This piece takes the torque of the forearm-roll motor to its toothed belt.

Measure z from the motor's flange. The 14 mm shaft ends at z = 30 and has a 17 mm collar up to z = 4.5. Its 5 mm key runs from z = 8 to 28, and there is an M5 thread in its end. A steel washer, 54 mm across and 2.5 mm thick, is screwed on there. A plate with a 40 mm hole surrounds the shaft up to z = 13.

The belt is HTD 5M, 9 mm wide, and runs centred on z = 25.25. The driven pulley has 52 teeth and no flanges, and must turn 1.625 times slower than the motor.

Design for 2 N m and 4,740 rpm. Stay within 60 mm diameter and z = 40. The case is closed and dry. We build 400 robots a year with one each.

The ratio asks for 52 / 1.625 = 32 teeth, which gives 49.8 mm over the teeth. Belt pull is 2 / 0.0255 = 78 N, so aluminium 6061-T6 is strong enough and keeps the inertia low. The piece is turned, its grooves are milled, its keyway is broached, and it is anodised.

The large pulley has no flanges, so this one must guide the belt. It has a turned rim, 54 mm across and 1.5 mm thick. The screwed-on washer forms the other flange. Between them are 10.5 mm for the 9 mm belt.

A 22 mm hub passes through the plate's 40 mm hole and rests on the shaft's collar. The whole piece is 26 mm long and ends at z = 30.5. That is 0.5 mm past the shaft, so the washer clamps the pulley and not the shaft end.

CAD program (FreeCAD, mm):

```python
"""J4 motor pulley. Its z = 0 is where the teeth begin, 20 mm from the motor's flange; z points away from the motor."""

import math
import FreeCAD as App
import Part
from FreeCAD import Vector

LEAD_IN = 0.5
SMALL_SHAFT = 14

BELT_PITCH = 5
PULLEY_RIM = 1.5
GROOVE_DEPTH, GROOVE_ROOT_R, GROOVE_TIP_R, GROOVE_FLARE = 2.16, 1.56, 0.48, 7  # the 5M groove of JB/T 7512.2; degrees a side
PULLEY_TEETH_AT, PULLEY_FACE, MOTOR_COLLAR = 17, 13.5, 4.5  # the collar ends 4.5 and the pulley 17 + 13.5 from the motor's flange; with the narrower face below, the teeth begin at 20


def groove(d):
    """One side of the groove that opens toward +x: the bottom, both ends of the flank, the middle of the tip radius and its end on the outside."""
    flare = math.radians(GROOVE_FLARE)
    along = Vector(math.cos(flare), math.sin(flare), 0)
    across = Vector(-math.sin(flare), math.cos(flare), 0)
    root = Vector(d / 2 - GROOVE_DEPTH + GROOVE_ROOT_R, 0, 0)
    side = root + across * (GROOVE_ROOT_R + GROOVE_TIP_R)
    flank = math.sqrt((d / 2 - GROOVE_TIP_R) ** 2 - side.dot(across) ** 2) - side.dot(along)
    tip = side + along * flank
    outward = Vector(tip).normalize()
    return [root - Vector(GROOVE_ROOT_R, 0, 0), root + across * GROOVE_ROOT_R, tip - across * GROOVE_TIP_R,
            tip + (outward - across).normalize() * GROOVE_TIP_R, tip + outward * GROOVE_TIP_R]


J4_FACE_WIDTH = 10.5  # between its flanges: the belt stays on the teeth of the large pulley, 1.5 clear of the bearing beside that pulley

teeth, bore, key, hub_d = 32, SMALL_SHAFT, 5, 22
hub = PULLEY_TEETH_AT + PULLEY_FACE - J4_FACE_WIDTH - MOTOR_COLLAR
face = J4_FACE_WIDTH
d = round(teeth * BELT_PITCH / math.pi - 1.14, 2)
rim_d = math.ceil(d + 4)
keyway_top = bore / 2 + 0.5 * key


def pulley_teeth(teeth, d):
    """The outline of a pulley: round grooves with flared flanks, and a radius at each tip."""
    bottom, foot, top, corner, land = groove(d)
    step = 360 / teeth

    def other(p):
        return Vector(p.x, -p.y, 0)

    def turned(p, angle):
        return App.Rotation(Vector(0, 0, 1), angle).multVec(p)

    edges = []
    for k in range(teeth):
        def at(p):
            return turned(p, k * step)

        edges += [
            Part.Arc(at(other(land)), at(other(corner)), at(other(top))).toShape(),
            Part.LineSegment(at(other(top)), at(other(foot))).toShape(),
            Part.Arc(at(other(foot)), at(bottom), at(foot)).toShape(),
            Part.LineSegment(at(foot), at(top)).toShape(),
            Part.Arc(at(top), at(corner), at(land)).toShape(),
            Part.Arc(at(land), turned(Vector(d / 2, 0, 0), (k + 0.5) * step), turned(other(land), (k + 1) * step)).toShape(),
        ]
    return Part.Face(Part.Wire(edges))


boss = Part.makeCylinder(hub_d / 2, hub - PULLEY_RIM, Vector(0, 0, -hub))
boss = boss.makeChamfer(0.3, [e for e in boss.Edges if e.CenterOfMass.z < -hub + 0.1])
rim = Part.makeCylinder(rim_d / 2, PULLEY_RIM, Vector(0, 0, -PULLEY_RIM))
toothed = pulley_teeth(teeth, d).extrude(Vector(0, 0, face))
pulley = toothed.multiFuse([rim, boss]).removeSplitter()

pulley = pulley.cut(Part.makeCylinder(bore / 2, hub + face, Vector(0, 0, -hub)))
bore_ends = [e for e in pulley.Edges if isinstance(e.Curve, Part.Circle) and abs(e.Curve.Radius - bore / 2) < 1e-4]
pulley = pulley.makeChamfer(LEAD_IN, bore_ends)

# keyway: as wide as in DIN 6885, and 2.5 deep instead of 2.3
keyway = Part.makeBox(keyway_top, key, hub + face, Vector(0, -key / 2, -hub))

result = pulley.cut(keyway)
Part.show(result)
```
